Two runners carry a wide drawer, and each has a round pin at its rear that must hold the drawer's back down and in line. Take the underside of the drawer's floor and the drawer's middle as datums. The pins are 5.5 mm thick, 11 mm up and 412.5 mm to either side, and point forward. They spring from upright plates 14 mm behind the drawer's back wall and end 4 mm short of it. That wall is sheet steel, 68 mm high, and must not be pierced. The runners' spacing can be up to 2 mm out, yet the drawer must not wander sideways. A child leaning on the open drawer lifts its back with about 15 N. We make 500 drawers a year.

The pins need holes that stand off the back wall, so the piece is a Z: a lower leg 12 mm out with the holes, and an 18 mm upper lap that is spot welded to the wall. That leaves 10.8 mm between the lower leg and the wall for the pins' tips and 2 mm to the runners' upright plates.

Only one side may guide. The left hole is 6.2 mm wide, which leaves the pin 0.35 mm each way before coating. The right one is 11 mm wide and gives 2.75 mm, more than the runners' spacing error. Both are 8 mm high, so the back can lift by no more than 1.25 mm.

One 850 mm rail rather than two brackets keeps both holes at the same height and at a fixed distance. It is laser cut from 1.2 mm DC01 and folded twice; a lift of 15 N asks nothing more.

The part in FreeCAD (millimetres):

```python
"""Hook rail. A Z section behind the drawer's back wall, whose lower leg takes the runners' hooks, that is their pins.

x = 0 is the drawer's middle, with the left at -x. y points up from the leg's lower edge, which lies 3 above the
underside of the drawer's floor. z points forward from the leg's rear face.
"""

import math

import FreeCAD as App
import Part
from FreeCAD import Vector

LENGTH = 915
BAR = 12
SHEET, BEND_R = 1.2, 1
CORNER_R = 1
HOOK_RAIL_L, HOOK_RAIL_D, HOOK_LEG, HOOK_LAP, HOOK_RAIL_Z = 850, 12, 21, 18, 3
HOOK_HOLES, HOOK_HOLE_H = (6.2, 11), 8  # left: the usual 6 mm hook hole and its coat; right: wide, for the error in the runners' spacing
SLIDE_W = 24
SLIDE_OFF = 21
HOOK_Z = 11
INNER_L = LENGTH - 2 * BAR
BEND_OUT = BEND_R + SHEET
RUNNER_Y = INNER_L / 2
SLIDE_Y = SLIDE_OFF + SLIDE_W / 2
HOOK_Y = RUNNER_Y - SLIDE_Y
SIDES = (-1, 1)


def hook_holes():
    """The left hook alone sets the drawer's back sideways."""
    holes = []
    for side, width in zip(SIDES, HOOK_HOLES):
        corner = Vector(side * HOOK_Y - width / 2, HOOK_Z - HOOK_RAIL_Z - HOOK_HOLE_H / 2, 0)
        hole = Part.makeBox(width, HOOK_HOLE_H, SHEET, corner)
        upright = [e for e in hole.Edges if abs(e.tangentAt(e.FirstParameter).z) > 0.9]
        holes.append(hole.makeFillet(2 * CORNER_R, upright))
    return holes


def point(y, z):
    return Vector(-HOOK_RAIL_L / 2, y, z)


def bend(start, end, centre, radius):
    """Quarter arc from start to end."""
    middle = centre + (start + end - centre * 2) * math.sqrt(0.5)
    return Part.Arc(start, middle, end).toShape()


low = point(HOOK_LEG - BEND_OUT, BEND_OUT)
high = point(HOOK_LEG + BEND_R, HOOK_RAIL_D - BEND_OUT)

p = [
    point(0, 0),
    point(HOOK_LEG - BEND_OUT, 0),
    point(HOOK_LEG, BEND_OUT),
    point(HOOK_LEG, HOOK_RAIL_D - BEND_OUT),
    point(HOOK_LEG + BEND_R, HOOK_RAIL_D - SHEET),
    point(HOOK_LEG + HOOK_LAP, HOOK_RAIL_D - SHEET),
    point(HOOK_LEG + HOOK_LAP, HOOK_RAIL_D),
    point(HOOK_LEG + BEND_R, HOOK_RAIL_D),
    point(HOOK_LEG - SHEET, HOOK_RAIL_D - BEND_OUT),
    point(HOOK_LEG - SHEET, BEND_OUT),
    point(HOOK_LEG - BEND_OUT, SHEET),
    point(0, SHEET),
]

profile = Part.Wire([
    Part.makeLine(p[0], p[1]),
    bend(p[1], p[2], low, BEND_OUT),
    Part.makeLine(p[2], p[3]),
    bend(p[3], p[4], high, BEND_R),
    Part.makeLine(p[4], p[5]),
    Part.makeLine(p[5], p[6]),
    Part.makeLine(p[6], p[7]),
    bend(p[7], p[8], high, BEND_OUT),
    Part.makeLine(p[8], p[9]),
    bend(p[9], p[10], low, BEND_R),
    Part.makeLine(p[10], p[11]),
    Part.makeLine(p[11], p[0]),
])

rail = Part.Face(profile).extrude(Vector(HOOK_RAIL_L, 0, 0))
for hole in hook_holes():
    rail = rail.cut(hole)

result = rail
Part.show(result)
```
